At the tip of an underwater vehicle's folding mast stands a potted satellite antenna, 19 mm in diameter and 70 mm long, which needs a cover that radio waves pass. The mast ends in a flat face of 34 mm diameter. From it rises an M26 x 1.5 male thread, 20 mm long, and the antenna stands on top of that. The cover sees 3.0 MPa at 300 m, knocks from ropes and boats, and a 5 knot flow in which its tip trails. No water may stand round the antenna. Six are needed a year.

A metal cover would blind the antenna, so this one is acetal: clear to radio, tough, and low in water uptake. It is round throughout, and turning from rod needs no tool.

The mouth is bored 26 mm deep and threaded M26 x 1.5 for 22 mm, so the mast's 20 mm thread runs home. Above it a 20 mm bore leaves 0.5 mm round the antenna and 0.3 mm over its end. Resin is poured into the upturned cap before the mast is screwed in. It fills that gap, which keeps water out and leaves no void for the sea to crush.

Outside, the cap starts at the mast's 34 mm and tapers to 27 mm. The thinnest wall, at the end of the threaded mouth, is 3.2 mm. The last 40 mm close in a rounded point, which suits a trailing tip. The whole cap is 152 mm long, solid beyond the antenna.

The part in OpenSCAD (millimetres):

```openscad
// Antenna cap.

$fn = 96;

CAP_LONG = 152;
MAST_TIP_D = 34;
CAP_TIP_D = 27;
CAP_OGIVE = 40;
MAST_THREAD = 26;
MAST_THREAD_LONG = 20;
ANTENNA_D = 19;
ANTENNA_LONG = 70;
CAP_THREAD_DEEP = 26;
CAP_ROOM = MAST_THREAD_LONG + ANTENNA_LONG;

// The ogive leaves the cone tangentially and ends at the round nose.
ogive_start = [CAP_TIP_D / 2, CAP_LONG - CAP_OGIVE];
ogive_end = [4.5, CAP_LONG - 2.5];
chord = ogive_end - ogive_start;
slope = atan2((MAST_TIP_D - CAP_TIP_D) / 2, CAP_LONG - CAP_OGIVE);
inward = [-cos(slope), -sin(slope)];
ogive_r = (chord * chord) / (2 * chord * inward);
ogive_centre = ogive_start + ogive_r * inward;
ogive_stop = atan2(ogive_end[1] - ogive_centre[1], ogive_end[0] - ogive_centre[0]);

// The nose is a sphere centred on the axis.
nose_h = CAP_LONG - ogive_end[1];
nose_r = (pow(ogive_end[0], 2) + pow(nose_h, 2)) / (2 * nose_h);
nose_start = atan2(nose_r - nose_h, ogive_end[0]);

// Points of an arc from angle a to angle b, without the first one.
function arc(centre, r, a, b, steps) = [
    for (i = [1 : steps])
        let (t = a + (b - a) * i / steps)
            centre + r * [cos(t), sin(t)]
];

rotate_extrude()
    polygon(concat(
        [
            [0, CAP_ROOM + 0.3],
            [ANTENNA_D / 2 + 0.5, CAP_ROOM + 0.3],
            [ANTENNA_D / 2 + 0.5, CAP_THREAD_DEEP],
            [MAST_THREAD / 2, CAP_THREAD_DEEP],
            [MAST_THREAD / 2, 0],
            [MAST_TIP_D / 2, 0],
            ogive_start
        ],
        arc(ogive_centre, ogive_r, slope, ogive_stop, 24),
        arc([0, CAP_LONG - nose_r], nose_r, nose_start, 90, 16)
    ));
```
